A fitter wants to cap the hottest setting of a mixer tap without shutting off the water. This ring does it: carried round by the cartridge's rotor, it meets a fixed post early. It must be reset by hand, without tools, once handle and trim are off.

Interfaces (Z along the cartridge's axis):
- Rotor: 40 teeth, 14.7 mm over the tips, 0.35 mm deep, Z 27.5 to 30.5; it swells slightly in the damp.
- Shell: 20 mm neck, 15.3 mm bore, rim at Z 27.5, with two opposite tracks, 2 mm deep and 135° long. Full swing is 100°; set to full, the ring meets the posts just at the hot end.
- Nut: 20.4 mm hole up to Z 32.5.
- The lever's stem tilts through the middle, within 7.5 mm of the axis.
- The handle's ribs pass at Z 36.

Load: 3 N·m at the post. Make 40,000 a year.

To be gripped by hand, the ring has to stand out of the nut, yet stay under the handle. It ends at Z 35.5: 3 mm above the nut and 0.5 mm below the ribs. The teeth engage over 3 mm, so it can't climb off them while the handle is on.

The outside is 19.5 mm, which slides through the nut. Forty teeth give steps of 9°. The toothed hole is 0.2 mm larger than the rotor, because a tight ring would seize or split when the rotor swells. Above the teeth the bore opens to almost 16 mm for the stem.

Two opposite lugs, 30° wide and 1.8 mm deep, run in the tracks. The swing plus one lug takes 130° of the 135°. At 3 N·m each lug bears about 172 N on 2.05 x 1.8 mm, or 47 MPa, so I choose PPS-GF40. It is injection moulded on a toothed core that draws straight out.

The model, in CadQuery:

```python
"""Limit ring."""

import math

import cadquery as cq

PLAY, DRAFT = 0.2, 0.6  # of moulded pieces
NECK_TOP = 27.5
ROTOR_TOP = 30.5
NECK_D = 20
JOURNAL_D = 15
LIMIT_LUG, LIMIT_TOP, TRACK_H, TEETH, TOOTH_H, TEETH_D = 30, 35.5, 2, 40, 0.35, 14.7  # 9 degrees a tooth


def polar(r, angle):
    return r * math.cos(math.radians(angle)), r * math.sin(math.radians(angle))


def sector(r0, r1, start, size):
    """A piece of a ring, as a closed wire at the neck's top."""
    middle, end = start + size / 2, start + size
    return (
        cq.Workplane("XY", origin=(0, 0, NECK_TOP))
        .moveTo(*polar(r0, start))
        .lineTo(*polar(r1, start))
        .threePointArc(polar(r1, middle), polar(r1, end))
        .lineTo(*polar(r0, end))
        .threePointArc(polar(r0, middle), polar(r0, start))
        .close()
    )


def serration(d):
    """The points of the teeth between rotor and limit ring."""
    return [polar(d / 2 - TOOTH_H * (k % 2), k * 180 / TEETH) for k in range(2 * TEETH)]


# Slides on the rotor's teeth, under the handle's ribs; lifted and turned by hand with the water on, its two lugs end the swing earlier toward hot
outer_r = (NECK_D - 0.5) / 2
bore_r = JOURNAL_D / 2 + 2 * PLAY
slope = math.tan(math.radians(DRAFT))

ring = (
    cq.Workplane("XZ")
    .polyline([
        (0, NECK_TOP),
        (outer_r, NECK_TOP),
        (outer_r - (LIMIT_TOP - NECK_TOP) * slope, LIMIT_TOP),
        (bore_r, LIMIT_TOP),
        (bore_r - (LIMIT_TOP - ROTOR_TOP) * slope, ROTOR_TOP),
        (0, ROTOR_TOP),
    ])
    .close()
    .revolve(360, (0, 0, 0), (0, 1, 0))
)
teeth = (
    cq.Workplane("XY", origin=(0, 0, NECK_TOP - 1))
    .polyline(serration(TEETH_D + PLAY))
    .close()
    .extrude(ROTOR_TOP - NECK_TOP + 2)
)
ring = ring.cut(teeth)
for side in (0, 180):
    lug = sector(JOURNAL_D / 2 + PLAY, outer_r, side - LIMIT_LUG / 2, LIMIT_LUG).extrude(PLAY - TRACK_H)
    ring = ring.union(lug)

result = ring
```
